A small vertical ball screw needs a holder for its lower bearing, which also stops the slide if it overruns.

Datum: the screw's axis, at the bearing's upper face. The bearing is 19 mm outside and 6 mm wide; it only guides, and must be free to move along the axis as the screw warms up. The screw's end reaches 9 mm down. The machine's base plate stands 24 mm behind the axis and has M4 threads at x ±15.5, 5 mm down; screws come from the front.

The nut's housing comes down from above. It covers x -22 to +20, from 22.5 mm behind the axis to 26 mm ahead. It should land on two bought buffers, 12 mm in diameter, on M4 studs; at 800 mm/s a loaded slide brings 3.3 J.

There is room for 22 mm to the left, 24 mm to the right and 33 mm ahead; but left of x +3 the tool plate goes down past the holder with the slide, 25.5 mm ahead of the axis. 150 a year.

Bore and foot must agree, or the screw is bent at every turn. So I mill a block of 6061-T6 and bore the bearing's seat in the set-up that cuts its foot.

The block is 40 mm wide and 10 mm high. That covers the bearing and the 9 mm of screw end, so nothing sticks out below. The 19 mm bore goes right through without a shoulder, and the bearing can follow the screw's growth. A small lead-in helps it enter.

From the base plate the block reaches 44 mm forward, 20 mm past the axis. Two 4.5 mm holes run through that whole depth for long M4 screws. Their heads stand 4 mm proud, so the left one clears the passing tool plate by 1.5 mm.

The buffers' threads lie at x ±10, 16.5 mm behind the axis. There the blow lands only 7.5 mm from the base plate, which keeps its leverage on the screws small, and the buffers still clear the plate by 1.5 mm.

The part in CadQuery (millimetres):

```python
"""Z tail support, drawn upside down: z = 0 is the bearing's upper face and z runs down; y runs forward from the screw's axis.

So UP points down in the machine, and FRONT toward the base plate.
"""

import cadquery as cq


def pair(half, middle=0):
    return (middle - half, middle + half)


CLEAR = {3: 3.4, 4: 4.5, 5: 5.5, 6: 6.6, 8: 9, 12: 13.5}  # ISO 273

Z_LOOSE = (6, 19, 6)  # bore, outside and width of the floating bearing
PLATE_T = 16
BELT_Y = -40
Z_BLOCK, Z_BLOCK_BOLTS, Z_FOOT_T = (20, 20), pair(15.5), 10
Z_BLOCK_BACK = -PLATE_T - BELT_Y
Z_FOOT_BUFFERS = [(x, -16.5) for x in pair(10)]
LEAD_IN = 0.4

# The block, with its bolts running through from front to back
support = (
    cq.Workplane("XY", origin=(-Z_BLOCK[0], -Z_BLOCK_BACK, 0))
    .box(2 * Z_BLOCK[0], Z_BLOCK[1] + Z_BLOCK_BACK, Z_FOOT_T, centered=False)
    .faces(">Y")
    .workplane(origin=(0, Z_BLOCK[1], Z_FOOT_T / 2))
    .pushPoints([(x, 0) for x in Z_BLOCK_BOLTS])
    .hole(CLEAR[4])
)

# A bore with a lead-in at its mouth.
support = (
    support.faces(">Z")
    .workplane(origin=(0, 0, Z_FOOT_T))
    .hole(Z_LOOSE[1])
    .faces("<Z")
    .edges("%CIRCLE")
    .chamfer(LEAD_IN)
)

support = (
    support.faces(">Z")
    .workplane(origin=(0, 0, Z_FOOT_T))
    .pushPoints(Z_FOOT_BUFFERS)
    .hole(4)
)

result = support
```
